One pin for both pivots of a spray boom: the level lifting hinge and the upright break-back joint.

- Datum: the outer face of the first cheek. Two cheeks, each 4 mm thick, stand 40 mm apart inside and have 12 mm reamed holes.
- Between them a link turns on two plain bushes of 12 mm bore, each 12 mm long, close to the cheeks.
- The cheeks must not be drawn in on the link.
- On the upright joint, whatever secures the far end passes through a moving slot 19 mm wide, 54 mm from the datum.
- Load: 1.5 kN across the pin, together with a tilting moment of 43 N m from the boom, which the two bushes take as a couple.
- It must come out with spanners after years of rain and spray.
- 20 a year.

The pin must not rust into its holes, so it is turned from stainless 304.

The shoulder is 11.96 mm in diameter, 0.04 under the holes. It is 48.3 mm long where the cheeks measure 48 over their outsides, so the nut tightens on the shoulder and the link stays free.

The load puts 750 N on each cheek, and the moment adds 980 N, as the cheeks' middles are 44 mm apart. Together, 1.7 kN acts about 8 mm from the bush's middle and bends the pin with 14 N m, or 85 MPa.

The end is threaded M8, behind a relief of 6.2 mm. An M8 lock nut is 15 mm across its corners and passes the 19 mm slot; an M12 nut, at 20.8 mm, would not. The 12 mm of thread takes washer and lock nut. The head is 18 mm in diameter and 4 mm high, with two flats 14 mm apart for a spanner.

The model, in build123d:

```python
"""Hinge pin. Its shoulder is a little longer than the fork is wide, so the nut doesn't pinch the arm."""

from collections import namedtuple
from build123d import *

ON, UNDER = (Align.CENTER, Align.CENTER, Align.MIN), (Align.CENTER, Align.CENTER, Align.MAX)
EDGE = 0.5  # lead-in on shaft ends and bores
SLIP_FIT = 0.04
Section = namedtuple("Section", "size cells groove lip skin cavity wall web")
P40 = Section(40, 1, 13.5, 4.5, 1.8, 20.5, 1.5, 2)
CHEEK_T = 4
HINGE_D = 12
PIN_HEAD, PIN_RELIEF, PIN_THREAD, PIN_FLOAT = (18, 4), (6.2, 2.5), 12, 0.3  # the hinge pin: diameter and length of head and thread relief
PIN_FLATS = 14  # for a spanner
PIN_SHOULDER = P40.size + 2 * CHEEK_T + PIN_FLOAT


def rims(builder, radius, *levels):
    """The round edges of one radius at the given heights."""
    return [edge for edge in builder.edges().filter_by(GeomType.CIRCLE)
            if abs(edge.radius - radius) < 1e-4 and any(abs(edge.arc_center.Z - z) < 1e-4 for z in levels)]


radius, (across, high), (relief_d, relief_l) = (HINGE_D - SLIP_FIT) / 2, PIN_HEAD, PIN_RELIEF
with BuildPart() as pin:
    Cylinder(across / 2, high, align=ON)
    Cylinder(radius, PIN_SHOULDER, align=UNDER)
    with Locations((0, 0, -PIN_SHOULDER)):
        Cylinder(relief_d / 2, relief_l, align=UNDER)
    with Locations((0, 0, -PIN_SHOULDER - relief_l)):
        Cylinder(4, PIN_THREAD, align=UNDER)
    chamfer(rims(pin, across / 2, high) + rims(pin, radius, -PIN_SHOULDER), EDGE)
    chamfer(rims(pin, 4, -PIN_SHOULDER - relief_l - PIN_THREAD), 2 * EDGE)
    with PolarLocations(PIN_FLATS / 2, 2):
        Box(across, across, high, align=(Align.MIN, Align.CENTER, Align.MIN), mode=Mode.SUBTRACT)

result = pin.part
```
